Four nested coil springs push against this piece, and a rod pulls it forward against them to relieve a robot's shoulder. Take the springs' seat as zero, forward positive. The springs measure 284, 222, 172 and 132 mm outside, and the innermost is 104 mm inside. The rod, 59.94 mm across, ends at -4 mm with four M12 threads on a 34 mm circle. The force rises from 23 kN to 49 kN over 193 mm of travel. The piece moves in a rough bore of 292 mm. Behind it, at -30 mm, lies a plate with a 100 mm hole, on which it rests while the rod is disconnected. One is needed for each of 400 robots a year.

It is a round plate, loaded near its rim and held at its middle, so I turn it from C45 in two chuckings and drill it.

The disc is 284 mm across to seat the outer spring fully, with 4 mm a side to the rough bore. Bending is greatest near the rod and fades outward, so the back is conical: 26 mm thick at the middle, 16 at the rim. Within 140 mm the back is flat, and this ring lands on the plate round its 100 mm hole.

In front, a boss of 98 mm stands 14 mm high and centres the inner spring with 3 mm a side. The rod sits in a 60 mm recess in the boss, which keeps it central. Four M12 screws from behind carry the pull, 49 / 4 = 12 kN each, through a 22 mm floor. Their heads stand free in the plate's hole.

The model, in OpenSCAD:

```openscad
// Piston. Z points forward, and the springs' seat, the brief's zero, lies at z = -80.

$fn = 360;
eps = 0.01;

SPRING_REAR = -80;
ROD_REAR = -84;
HEAD = -106;

// Half section: radius, z
PISTON = [
    [0, HEAD], [70, HEAD], [142, -96],
    [142, SPRING_REAR - 1], [142 - 1, SPRING_REAR],
    [49, SPRING_REAR],
    [49, -66 - 3], [49 - 3, -66],
    [30 + 1, -66], [30, -66 - 1],
    [30, ROD_REAR], [0, ROD_REAR]
];

// M12 bolts
BOLT_PCD = 34;
BOLT_COUNT = 4;
BOLT_START = 45;
BOLT_CLEAR = 13.5;

// Clearance holes
module cleared() {
    for (k = [0 : BOLT_COUNT - 1])
        rotate([0, 0, BOLT_START + 360 * k / BOLT_COUNT])
            translate([BOLT_PCD / 2, 0, HEAD - eps])
                cylinder(d = BOLT_CLEAR, h = ROD_REAR - HEAD + 2 * eps);
}

difference() {
    rotate_extrude() polygon(PISTON);
    cleared();
}
```
